The battery box of a teaching robot, 258 mm wide and 186 long, needs a lid that also holds a 10 inch screen of 0.6 kg, and 200 of them a year. From the box's centre, M3 threads wait in its front and rear lips, each 17 mm wide, at (±89, ±83); the screen lies on top, 230 x 150 mm, and takes M4 screws from below on a 75 mm square centred on (0, 1). Students lean on the screen with up to 50 N, and the lid comes off whenever the battery is changed.

A flat plate is enough, as the box's lips and walls already support its edges. I cut it by laser from 2 mm 6061, 258 x 186, flush with the box, with its corners rounded to 1.5 mm.

Between the screws in front and rear lip it spans 166 mm. Leaning on the middle with 50 N bends it by 50 × 166³ / (48 × 69,000 × 172) = 0.4 mm, even without the screen's own stiffness. Folded edges would add work and gain nothing.

Four 3.4 mm holes take the lid's screws, outside the screen's front and rear edges, so that lid and screen come off together. Four 4.5 mm holes hold the screen from below. Their square sits 1 mm behind the plate's centre, so the plate has a front and a rear.

CAD program (FreeCAD, mm):

```python
"""Screen carrier."""

import FreeCAD as App
import Part
from FreeCAD import Vector

LEFT, RIGHT = 1, -1
SIDES = (LEFT, RIGHT)
CLEAR = {3: 3.4, 4: 4.5, 5: 5.5, 6: 6.6, 8: 8.2}  # clearance holes


def both(points):
    """The points, and their mirror images on the right side."""
    return [(s * x, y) for x, y in points for s in SIDES]


def shifted(points, x=0, y=0):
    return [(px + x, py + y) for px, py in points]


BOX_W = 258
BOX_L = 186
BOX_T = 2
BOX_Y = 433
LID_SCREWS = both([(89, -83), (89, 83)])
SCREEN_Y = 434
SCREEN_SCREWS = both([(37.5, -37.5), (37.5, 37.5)])  # VESA 75, in brass inserts


def holes(points, diameter):
    return [Part.makeCylinder(diameter / 2, BOX_T + 2, Vector(x, y, -1)) for x, y in points]


carrier = Part.makeBox(BOX_W, BOX_L, BOX_T, Vector(-BOX_W / 2, -BOX_L / 2, 0))
corners = [e for e in carrier.Edges if abs(e.CenterOfMass.z - BOX_T / 2) < 1e-6]
carrier = carrier.makeFillet(1.5, corners)
carrier = carrier.cut(holes(LID_SCREWS, CLEAR[3]))
carrier = carrier.cut(holes(shifted(SCREEN_SCREWS, y=SCREEN_Y - BOX_Y), CLEAR[4]))

result = carrier
Part.show(result)
```
